An upright shaft turns a process valve through 90 degrees, driven by two racks. Heights are from the valve face.

- Racks: module 5, 25 degree pressure angle, pitch lines 40 mm either side of the axis, z = 63 to 183. Each pushes with up to 19.6 kN, in opposite directions.
- Valve stem: 36 mm square, parallel or at 45 degrees, reaching z = 45.
- Lower seat: 90 mm bore from z = 4.5 to 23; the whole shaft enters through it from below. It takes a split bush 1.5 x 8 mm and an O-ring 84 x 3.5.
- Upper bush: 50 mm bore, z = 224 to 239; O-ring 49 x 3 at z = 243.
- Stop cam: hole 54 x 52 mm, z = 186 to 221.
- Retention: 50 x 2 circlip, underside at z = 248.5.
- Top: z = 275, with a 4 x 4 mm slot, M6 centre thread and 36 mm flats.
- Greased, -20 to +80 C. Quantity: 2,000 a year.

The two racks put 2 x 19.6 x 40 = 1,570 N m into the shaft. It is turned from 42CrMo4 bar, then hobbed, and the teeth are hardened.

Sixteen teeth give the 40 mm pitch radius, and a quarter turn is exactly four of them. Full tips would be 90 mm across and stick in the lower seat, so I top them to 89 mm.

The full torque passes through the 66 mm neck round the socket. Two squares at 45 degrees accept the stem either way and measure about 49 mm across corners. Taken as a tube, that leaves 1,570,000 / 38,700 = 41 MPa. A 37 mm pilot hole runs 6 mm deeper than the socket to take the broach's chips.

The cam's seat is oblong, so the cam can't go on a quarter turn out. Above it the journal is ground for the bush. The upper O-ring goes on over a thin sleeve that covers the sharp edges of the flats and the circlip groove; from there a 20 degree lead-in lets it slide on uncut. The lead-in takes the edge of the circlip groove's lower flank; the circlip bears on the upper one.

CAD program (CadQuery, mm):

```python
"""Pinion."""

import cadquery as cq
import math

BODY_H = 245
BORE_D = 200
LOWER_SEAT_D = 90
SPOT_Z = 223.5
PITCH = {5: 0.8, 6: 1, 12: 1.75, 13.7: 1.411, 16: 2}  # threads by major diameter; 13.7 is 1/4-18 NPT
CENTRING_DEPTH = 4.5
SOCKET_AF, SOCKET_R, SOCKET_DEPTH = 36.1, 2, 40  # double square, 36 H11 after plating
SOCKET_PILOT_D, SOCKET_PILOT_DEPTH = 37, 46
SOCKET_MOUTH_D, SOCKET_LEAD = 51, 4  # the countersink opens beyond the star's corners
SHAFT_D, SHAFT_RISE, SHAFT_AF, FLAT_H, SHAFT_CHAMFER = 50, 30, 36, 21, 1
SLOT_W, SLOT_DEPTH = 4, 4
CENTRE_TAP_D, CENTRE_THREAD, CENTRE_DRILL = 6, 12, 15
MODULE, TEETH, PRESSURE_ANGLE = 5, 16, 25
PINION_BACKLASH = 0.25
PITCH_R = MODULE * TEETH / 2
TIP_R, ROOT_R = PITCH_R + 0.9 * MODULE, PITCH_R - 1.25 * MODULE  # the tips are topped to pass through the lower seat
TOOTH_PITCH = math.pi * MODULE
LAND_PLAY, BUSH_PLAY = 1, 0.3  # on the diameter: metal lands and acetal rings against their bore
FOOT_Z, LOWER_JOURNAL_TOP = CENTRING_DEPTH + 0.5, 26
JOURNAL_D = SHAFT_D - 0.06  # the upper journal, 50 f7 after plating
NECK_D, NECK_R = 66, 4
TEETH_Z, TEETH_CHAMFER = (63, 183), 1
LOWER_BUSH_Z, LOWER_BUSH_W, BUSH_T, GROOVE_PLAY = 7.5, 8, 1.5, 0.3
LOWER_RING_Z = 20
RING_GLAND = 2.85
RING_GROOVE_W = 4.7
JOURNAL_LEAD, JOURNAL_LEAD_ANGLE, JOURNAL_LEAD_R = 1.8, 20, 2
CAM_SEAT, CAM_SEAT_D, CAM_SEAT_PLAY, CAM_SEAT_FOOT_R = (54, 52), 64, 0.16, 0.5  # oblong, so that the cam can't go on a quarter turn out
THRUST_T = 2
BACKING_T = 1.5
END_PLAY = 0.5
CLIP_GROOVE_D, CLIP_GROOVE_W = 47, 2.15  # DIN 471, 50 x 2
CLIP_Z = BODY_H + THRUST_T + BACKING_T
SHAFT_TOP = BODY_H + SHAFT_RISE
CAM_Z = 186
CAM_H = SPOT_Z - END_PLAY - THRUST_T - CAM_Z
BORE_R = BORE_D / 2


def slope(angle):
    return math.tan(math.radians(angle))


def turned(points):
    """A half section (r, z) revolved about z."""
    return cq.Workplane("XZ").polyline(points).close().revolve(360, (0, 0, 0), (0, 1, 0))


def drilled(d, depth, flat=False):
    """The room of a drilled hole, from z = 0 down."""
    point = 0 if flat else d / 2 / slope(59)
    return turned([(0, 0), (d / 2, 0), (d / 2, -depth), (0, -depth - point)])


def tapped(d, thread, depth, flat=False):
    """The room of a blind tapped hole, from z = 0 down."""
    return drilled(tap_drill(d), depth, flat).union(drilled(d, thread, flat=True))


def tap_drill(d):
    return round(d - PITCH[d] - 0.01, 1)


def band_floor_r(seat_d, thickness):
    return (seat_d - BUSH_PLAY) / 2 - thickness


def tooth_gap():
    """One involute gap, about the x axis."""
    base_r = PITCH_R * math.cos(math.radians(PRESSURE_ANGLE))

    def involute(r):
        return math.tan(math.acos(base_r / r)) - math.acos(base_r / r)

    def flank(r):
        angle = (TOOTH_PITCH / 2 + PINION_BACKLASH) / 2 / PITCH_R - involute(PITCH_R) + involute(r)
        return r * math.cos(angle), r * math.sin(angle)

    points = [flank(base_r + (TIP_R + 1.5 - base_r) * k / 7) for k in range(8)]
    opposite = [(x, -y) for x, y in reversed(points)]
    foot = (ROOT_R, points[0][1] * ROOT_R / base_r)
    return (
        cq.Workplane("XY", origin=(0, 0, TEETH_Z[0] - NECK_R))
        .moveTo(foot[0], -foot[1])
        .lineTo(*foot)
        .lineTo(*points[0])
        .spline(points[1:], includeCurrent=True)
        .lineTo(*opposite[0])
        .spline(opposite[1:], includeCurrent=True)
        .close()
        .extrude(TEETH_Z[1] - TEETH_Z[0] + NECK_R)
        .edges("|Z")
        .edges("<X")
        .fillet(MODULE / 2)
    )


def socket_star():
    square = (
        cq.Workplane("XY", origin=(0, 0, FOOT_Z))
        .rect(SOCKET_AF, SOCKET_AF)
        .extrude(SOCKET_DEPTH)
        .edges("|Z")
        .fillet(SOCKET_R)
    )
    return square.union(square.rotate((0, 0, 0), (0, 0, 1), 45))


def pinion_grooves():
    """Each groove as (floor radius, lower side, width)."""
    return [(band_floor_r(LOWER_SEAT_D, BUSH_T), LOWER_BUSH_Z - GROOVE_PLAY / 2, LOWER_BUSH_W + GROOVE_PLAY),
            (LOWER_SEAT_D / 2 - RING_GLAND, LOWER_RING_Z - RING_GROOVE_W / 2, RING_GROOVE_W),
            (CLIP_GROOVE_D / 2, CLIP_Z, CLIP_GROOVE_W)]


def pinion_outline():
    """The turned outline without its grooves, as (r, z) points from the top down."""
    lower, upper, neck = (LOWER_SEAT_D - LAND_PLAY) / 2, JOURNAL_D / 2, NECK_D / 2
    seat, seat_top = CAM_SEAT_D / 2, CAM_Z + CAM_H - 0.7
    return [(upper - SHAFT_CHAMFER, SHAFT_TOP), (upper, SHAFT_TOP - SHAFT_CHAMFER), (upper, seat_top), (seat - 1, seat_top), (seat, seat_top - 1),
            (seat, CAM_Z), (neck, CAM_Z), (neck, TEETH_Z[1]), (TIP_R - TEETH_CHAMFER, TEETH_Z[1]), (TIP_R, TEETH_Z[1] - TEETH_CHAMFER),
            (TIP_R, TEETH_Z[0]), (neck, TEETH_Z[0]), (neck, LOWER_JOURNAL_TOP),
            (lower - 1, LOWER_JOURNAL_TOP), (lower, LOWER_JOURNAL_TOP - 1), (lower, FOOT_Z + 0.5), (lower - 0.5, FOOT_Z)]


def journal_lead(grow=0):
    """The upper O-ring's lead-in, as (r, z) points from the circlip's groove down to the journal, or to a radius larger by grow."""
    lean = slope(JOURNAL_LEAD_ANGLE)
    return [(JOURNAL_D / 2 - JOURNAL_LEAD * lean, CLIP_Z), (JOURNAL_D / 2 + grow, CLIP_Z - JOURNAL_LEAD - grow / lean)]


pinion = (
    turned([(0, SHAFT_TOP), *pinion_outline(), (0, FOOT_Z)])
    .edges("%CIRCLE")
    .filter(lambda e: abs(e.radius() - NECK_D / 2) < 0.01 and e.Center().z < TEETH_Z[0] + 0.01)
    .fillet(NECK_R)
)
for r, z, width in pinion_grooves():
    pinion = pinion.cut(turned([(r, z), (BORE_R, z), (BORE_R, z + width), (r, z + width)]))

# the O-ring's lead-in takes the edge of the groove's lower flank; the circlip bears on the upper one
pinion = (
    pinion.cut(turned([*journal_lead(1), (SHAFT_D, CLIP_Z)]))
    .edges("%CIRCLE")
    .filter(lambda e: abs(e.Center().z - (CLIP_Z - JOURNAL_LEAD)) < 0.01)
    .fillet(JOURNAL_LEAD_R)
)

# a gap points at each rack at rest
gap = tooth_gap().val()
pinion = pinion.cut(
    cq.Workplane("XY").polarArray(0, 0, 360, TEETH).eachpoint(lambda loc: gap.moved(loc))
)

for across, width in zip(("XZ", "YZ"), CAM_SEAT):  # the cam's seat
    sides = (
        cq.Sketch()
        .push([(s * (width - CAM_SEAT_PLAY + TIP_R) / 2, CAM_Z + CAM_H) for s in (1, -1)])
        .rect(TIP_R, 2 * CAM_H)
        .reset()
        .vertices()
        .fillet(CAM_SEAT_FOOT_R)
    )
    pinion = pinion.cut(cq.Workplane(across).placeSketch(sides).extrude(TIP_R, both=True))

# spanner flats and the VDI/VDE 3845 slot
flat = SHAFT_AF / 2
spanner_flat = (
    cq.Workplane("XZ", origin=(0, 0, SHAFT_TOP))
    .polyline([(flat - SHAFT_CHAMFER, 0), (flat, -SHAFT_CHAMFER), (flat, -FLAT_H), (SHAFT_D, -FLAT_H), (SHAFT_D, 0)])
    .close()
    .extrude(SHAFT_D, both=True)
)
slot = cq.Workplane("XY", origin=(0, 0, SHAFT_TOP)).box(SLOT_W, 2 * SHAFT_D, 2 * SLOT_DEPTH)
pinion = pinion.cut(spanner_flat).cut(spanner_flat.mirror("YZ")).cut(slot)

pinion = pinion.cut(tapped(CENTRE_TAP_D, CENTRE_THREAD, CENTRE_DRILL).translate((0, 0, SHAFT_TOP)))

# ISO 5211 drive socket, over a deeper pilot hole that takes the broach's chips
pilot = turned([
    (0, FOOT_Z),
    (SOCKET_MOUTH_D / 2, FOOT_Z),
    (SOCKET_PILOT_D / 2, FOOT_Z + SOCKET_LEAD),
    (SOCKET_PILOT_D / 2, FOOT_Z + SOCKET_PILOT_DEPTH),
    (0, FOOT_Z + SOCKET_PILOT_DEPTH),
])
pinion = pinion.cut(pilot).cut(socket_star())

result = pinion
```
